Needed: the pump rotor of a pool robot, 20,000 a year.

- Job: lift at least 14 m3/h of water straight up through a short duct.
- Datum: the end of the motor's shaft, which points up. z runs upward.
- Shaft: 8 mm across, with a flat 3 mm from its axis from z = -17 up, and an M4 thread in its end.
- Drive: 2,800 rpm, anticlockwise from above, 0.22 N m.
- Duct: 65.7 mm across inside, from z = -13 up. A grille begins at z = 20.
- Below: guard fins end at z = -14, outside a radius of 28 mm. A seal housing, 28 mm across, ends at z = -20.3.
- Water: chlorinated, filtered to 0.2 mm.
- It must come off with a screwdriver.

Much flow against little pressure calls for a propeller. Its blades climb 48 mm a turn. At 2,800 rpm, over the 29 cm2 between hub and tips, that moves 23 m3/h without slip, so 14 leaves room for losses. The flow is still to be tested.

Each of the three blades spans 90 degrees. Seen from above they leave gaps of 30 degrees, so two mould halves can part along the blades without slides. PA6-GF30 keeps them stiff: they are about 2 mm thick near the hub and 1.4 mm at the tip.

The hub's widest line, 14 mm across, follows the blade roots, and between them the parting line, which drops from each trailing edge to the next blade's leading edge. From there 0.6 degrees of draft run to each end. A hub widest at z = -5 all round would be simpler, but the blades climb past that level, so beside their roots it would undercut both halves by up to 0.05 mm.

The tips reach 31.2 mm, about 1.6 mm from the duct. The leading edge starts at 25 mm, and the blades stay above the guard fins.

The hub is 14 mm across and 19 mm long. A flat in its bore takes the torque. The bore ends level with the shaft, and an M4 screw clamps the 3 mm of hub above it.

CAD program (build123d, mm):

```python
"""Impeller. z runs upward, and the end of the motor's shaft is at z = 173."""

import math
from build123d import *

DRAFT = 1.0
LEAST_DRAFT = 0.6  # bores, ribs and deep walls
LEAD = 0.5  # lead-in chamfers
JOURNAL_D = 8
OUTLET_LOW = 160
PUMP_FLAT, PUMP_END = 3, 173
IMPELLER_LOW, IMPELLER_TOP, BLADES, BLADE_SWEEP, BLADE_PITCH = 157, 176, 3, 90, 48
NEAR = Plane.XZ  # its x runs along x, its y up, its z toward -y
CUT = Mode.SUBTRACT


def lean(height, degrees=DRAFT):
    return abs(height) * math.tan(math.radians(degrees))


def boss(x, y, z0, z1, d, draft=DRAFT, on=Plane.XY, mouth=0, long=0):
    """A drafted round boss or core pin, d across at z0, that narrows toward z1. mouth: a lead-in at z0; long: drawn out along x."""
    way = math.copysign(1, z1 - z0)
    steps = [(z0, d + 2 * mouth), (z0 + way * mouth, d)] if mouth else [(z0, d)]
    steps.append((z1, d - 2 * lean(z1 - z0, draft)))
    with BuildPart() as pin:
        if long:
            for z, across in steps:
                with BuildSketch(Plane.XY.offset(z)):
                    SlotCenterToCenter(long, across)
            loft(ruled=True)
        else:
            with BuildSketch(Plane.XZ):
                Polygon((0, z0), *[(across / 2, z) for z, across in steps], (0, z1), align=None)
            revolve(axis=Axis.Z)
    return on.location * Pos(x, y) * pin.part


def slab(points, half, on=NEAR):
    """An outline drawn out to both sides of a plane."""
    with BuildPart() as prism:
        with BuildSketch(on):
            Polygon(*points, align=None)
        extrude(amount=half, both=True)
    return prism.part


def flatted(d, flat, z0, z1, sides=(1,)):
    """The core pin for a bore with a flat toward +x, or toward both sides: d across at z1, wider toward its mouth at z0."""
    more = lean(z1 - z0, LEAST_DRAFT)
    with BuildPart() as pin:
        add(boss(0, 0, z0, z1, d + 2 * more, LEAST_DRAFT, mouth=LEAD))
        edge = [(flat + more + LEAD, z0), (flat + more, z0 + math.copysign(LEAD, z1 - z0)), (flat, z1), (d, z1), (d, z0)]
        add([slab([(s * x, z) for x, z in edge], d) for s in sides], mode=CUT)
    return pin.part


BLADE_TIPS = (25, 29.6, 31, 31.2, 31.2, 30.7, 27.6)  # radius of a blade from its leading to its trailing edge
BLADE_LOW, HUB_R = OUTLET_LOW + 1, 7
# The hub's widest line, as (degrees clockwise from +x, z): it climbs inside a blade's root, then drops to the next blade
HUB_LINE = [(a, BLADE_LOW + BLADE_PITCH * a / 360) for a in (12, 8 + BLADE_SWEEP)]
HUB_LINE.append((HUB_LINE[0][0] + 360 / BLADES, HUB_LINE[0][1]))


def blade_planes():
    """The planes of a blade's sections: x runs outward, y up from the middle of the blade."""
    steps = len(BLADE_TIPS) - 1
    return [Plane((0, 0, BLADE_LOW + BLADE_PITCH * a / 360), Vector(1, 0).rotate(Axis.Z, -a), Vector(0, -1).rotate(Axis.Z, -a)) for a in (10 + BLADE_SWEEP * k / steps for k in range(steps + 1))]


def hub_piece(start, end, more=20):
    """A piece of the hub's wall between two points of its widest line. It narrows upward and downward from there, and is too long both ways."""
    (a0, z0), (a1, z1) = start, end
    steps, r = 6, HUB_R - lean(more, LEAST_DRAFT)
    with BuildPart() as piece:
        for k in range(steps + 1):
            a, z = a0 + (a1 - a0) * k / steps, z0 + (z1 - z0) * k / steps
            with BuildSketch(Plane((0, 0, z), Vector(1, 0).rotate(Axis.Z, -a), Vector(0, -1).rotate(Axis.Z, -a))):
                Polygon((HUB_R - 2, -more), (r, -more), (HUB_R, 0), (r, more), (HUB_R - 2, more), align=None)
        loft()
    return piece.part


with BuildPart() as blade:
    for plane, tip in zip(blade_planes(), BLADE_TIPS):
        with BuildSketch(plane):
            Polygon((HUB_R - 1, -1.5), (tip, -0.7), (tip, 0.7), (HUB_R - 1, 1.5), align=None)
    loft()
with BuildPart() as impeller:
    add(boss(0, 0, IMPELLER_LOW - 1, IMPELLER_TOP + 1, 2 * HUB_R - 3, 0))  # core of the hub, inside its wall
    with PolarLocations(0, BLADES):
        add([hub_piece(start, end) for start, end in zip(HUB_LINE, HUB_LINE[1:])])
    add(boss(0, 0, IMPELLER_LOW, IMPELLER_TOP, 3 * HUB_R, 0), mode=Mode.INTERSECT)  # trims the hub to length
    with PolarLocations(0, BLADES):
        add(blade.part)
    add([flatted(JOURNAL_D + 0.04, PUMP_FLAT + 0.04, IMPELLER_LOW, PUMP_END), boss(0, 0, PUMP_END - 1, IMPELLER_TOP + 1, 4.5)], mode=CUT)

result = impeller.part
```
